When the rider shifts up, something has to catch a chain link and lift it towards the large chainring. That is this part's job. It is fixed for good in a 3.1 mm hole through the aluminium ring.

Take z = 0 as the floor of the relief round the hole, on the chain's side. The ring's other face is at z = -2.1, with open space behind it. The relief is 7 mm wide and the ring's surface beside it is at z = 0.6. The catching end should stand 0.5 to 1 mm above that surface.

Steel chain plates scrape and knock it at every shift, in grit, rain and road salt. It must not work loose. There are four in each crankset, so 80,000 a year.

Steel chain plates would soon wear an aluminium catch, so the pin is steel, and at 80,000 a year it is cold-headed from wire. I use C10C: soft enough to rivet, and able to take a hard case on the head alone. A zinc coat protects it from salt.

The head is 5.5 mm across and 1.3 mm high. It stands 0.7 mm above the ring's surface and leaves 0.75 mm on each side in the relief. At 1.8 times the 3 mm shank it can be headed in two blows without splitting.

The shank fills the 2.1 mm grip with 0.05 mm a side to enter. The tail is riveted to 4.5 mm across and 1.3 mm high, which takes about 3 mm of wire length. It must stay unhardened, or it would crack when set. Small radii, 0.25 mm, break the outer edges of head and tail.

The part in CadQuery (millimetres):

```python
"""Shift pin. As set; z = 0 under the head."""

import cadquery as cq

BACK_Z = -5.8
PIN_Z = -3.7
PIN_HEAD_D, PIN_HEAD_H = 5.5, 1.3
PIN_D = 3
PIN_TAIL_D = 4.5
PIN_TAIL_H = 1.3
CHAMFER = 0.5

grip = PIN_Z - BACK_Z
pin = (
    cq.Workplane("XY")
    .circle(PIN_HEAD_D / 2)
    .extrude(PIN_HEAD_H)
    .union(cq.Workplane("XY").circle(PIN_D / 2).extrude(-grip))
    .union(cq.Workplane("XY", origin=(0, 0, -grip)).circle(PIN_TAIL_D / 2).extrude(-PIN_TAIL_H))
    .faces("<Z or >Z")
    .edges()
    .fillet(CHAMFER / 2)
)

result = pin
```
